Design the shaft of a small toy worm drive that is pushed together by hand. Measured along it from the middle of the first bearing, the second bearing's middle is at 24 mm; both have 4.98 mm round bores that carry the shaft to 3.1 mm either side of their middles. A sliding worm sits between them, a collar covers -8.0 to -4.1 mm, a second collar 28.1 to 35.9 mm, and a gear 35.9 to 43.7 mm, beyond which nothing may stick out. Collars and gear grip the toy system's cross section, 4.75 to 4.80 mm over ribs 1.80 to 1.85 mm thick, and system lengths are multiples of 8 mm less 0.2 mm. The gear brings 30 N mm and may be pushed sideways with 10 N. There is no grease, the whole drive may weigh 8 g, and 500,000 shafts are needed yearly.

From the first collar to the gear's outer face is 51.7 mm. Six grid units, 47.8 mm, would leave a collar without its seat, so the shaft is seven units, 55.8 mm.

The section is the middle of the system's band: 4.78 mm over 1.83 mm ribs. A 10 N push at the gear's middle acts 12.7 mm outside the bearing, and 127 N mm on about 1.83 × 4.78² / 6 = 7.0 mm³ gives 18 MPa. Acetal yields at about 65 MPa and runs dry in the bores. Steel would be stronger, but the shaft would weigh about 6 g instead of 1.1 g, most of the drive's allowance.

It is injection moulded in a mould that parts lengthwise, with the gate at one end. Edges and inner corners are rounded by 0.25 mm. Over the last millimetre the ribs shrink to 2.78 mm across and 1.03 mm thick, so that the tip finds a cross hole easily.

CAD program (CadQuery, mm):

```python
"""Main axle, along Z about its own middle, which lies 15.6 mm from the first bearing's middle; the gear is at the +Z end."""

import cadquery as cq
from math import cos, radians, sin, sqrt

GRID = 8
PLAY = 0.2  # a piece of whole units is this much shorter than its room on the grid
AXLE_D, RIB, RIB_R = 4.78, 1.83, 0.25  # the system's axles measure 4.75 to 4.80 over ribs of 1.80 to 1.85
MAIN_AXLE_L = 7 * GRID - PLAY
TIP_R, TIP_THINNING = 1, 0.8


def cross(span, rib, z):
    """The section of a cross axle: two ribs within a circle, rounded at roots and edges."""
    r, h = span / 2, rib / 2
    edge = sqrt(r**2 - h**2)  # where the flank of a rib meets the circle
    section = (
        cq.Workplane("XY", origin=(0, 0, z))
        .moveTo(edge, -h)
        .threePointArc((r, 0), (edge, h))
        .lineTo(h, h)
        .lineTo(h, edge)
        .threePointArc((0, r), (-h, edge))
        .lineTo(-h, h)
        .lineTo(-edge, h)
        .threePointArc((-r, 0), (-edge, -h))
        .lineTo(-h, -h)
        .lineTo(-h, -edge)
        .threePointArc((0, -r), (h, -edge))
        .lineTo(h, -h)
        .close()
        .val()
    )
    return section.fillet2D(RIB_R, section.Vertices())


length = MAIN_AXLE_L

straight = length / 2 - TIP_R
sections = []
for angle in map(radians, (0, 20, 45, 70, 90)):
    drop = 1 - cos(angle)
    sections.append(
        cross(AXLE_D - 2 * TIP_R * drop, RIB - TIP_THINNING * drop, straight + TIP_R * sin(angle))
    )
tip = cq.Workplane(obj=cq.Solid.makeLoft(sections))

rod = (
    cq.Workplane("XY", origin=(0, 0, -straight))
    .add(cross(AXLE_D, RIB, -straight))
    .toPending()
    .extrude(2 * straight)
    .union(tip)
    .union(tip.mirror("XY"))
)

result = rod
```
